On a folding two-blade propeller this piece ties the upper ends of both blade pivots together, so that the pivots are held at top and bottom. From the propeller's axis, the pivots stand 29 mm out on either side, each a 12 mm bush with a 6.92 mm spigot 1.8 mm high, of which the top 0.3 mm is chamfered, an M5 button-head screw above it and a 20 mm sliding washer of the blade below; between them the piece lies on a 24 mm boss and is held by four M3 screws on a 17 mm circle, at 45 degrees to the line of the pivots. Each blade pulls outward with 2.24 kN at 6,000 rpm, half of it on this piece, it works in rain and spray, and 12,000 are needed a year.

A flat piece at 12,000 a year is a stamping: pierced and blanked in one die, then tumbled and anodised. I choose 6061-T6, 2 mm thick.

Each pivot brings 1.12 kN. The spigot bears over the 1.5 mm below its chamfer, so that is 1,120 / (6.92 x 1.5) = 108 MPa of bearing pressure, still well under the alloy's yield strength of 240 MPa. Across the plate at a pivot hole it is 1,120 / (19 x 2) = 29 MPa of tension. The two pulls are opposite, so they cancel within the plate.

The 2 mm thickness also stands 0.2 mm above the spigots. The M5 heads therefore press on the plate and clamp it to the bushes' shoulders.

The outline is a slot of 84 x 26 mm. Its round ends are centred on the pivots, which leaves 9.5 mm of metal all round the outer side of each 7 mm hole, and it covers the 20 mm washers. Four 3.4 mm holes take the middle screws.

The model, in build123d:

```python
"""Hub plate."""

import math
from build123d import *

M3_CLEAR = 3.4
PROP_PCD = 17
BLADE_PIVOT = 29
HUB_L = 84
HUB_W = 26
PLATE_T = 2
SPIGOT_D = 7
CUT = Mode.SUBTRACT


def sin(angle):
    return math.sin(math.radians(angle))


def cos(angle):
    return math.cos(math.radians(angle))


def polar(r, angle):
    return r * cos(angle), r * sin(angle)


def bolt_circle(d, count=4, start=45):
    return [polar(d / 2, start + 360 * k / count) for k in range(count)]


HUB_PIVOTS = ((-BLADE_PIVOT, 0), (BLADE_PIVOT, 0))

with BuildPart() as plate:
    with BuildSketch():
        SlotOverall(HUB_L, HUB_W)
        with Locations(*bolt_circle(PROP_PCD)):
            Circle(M3_CLEAR / 2, mode=CUT)
        with Locations(*HUB_PIVOTS):
            Circle(SPIGOT_D / 2, mode=CUT)
    extrude(amount=PLATE_T)

result = plate.part
```
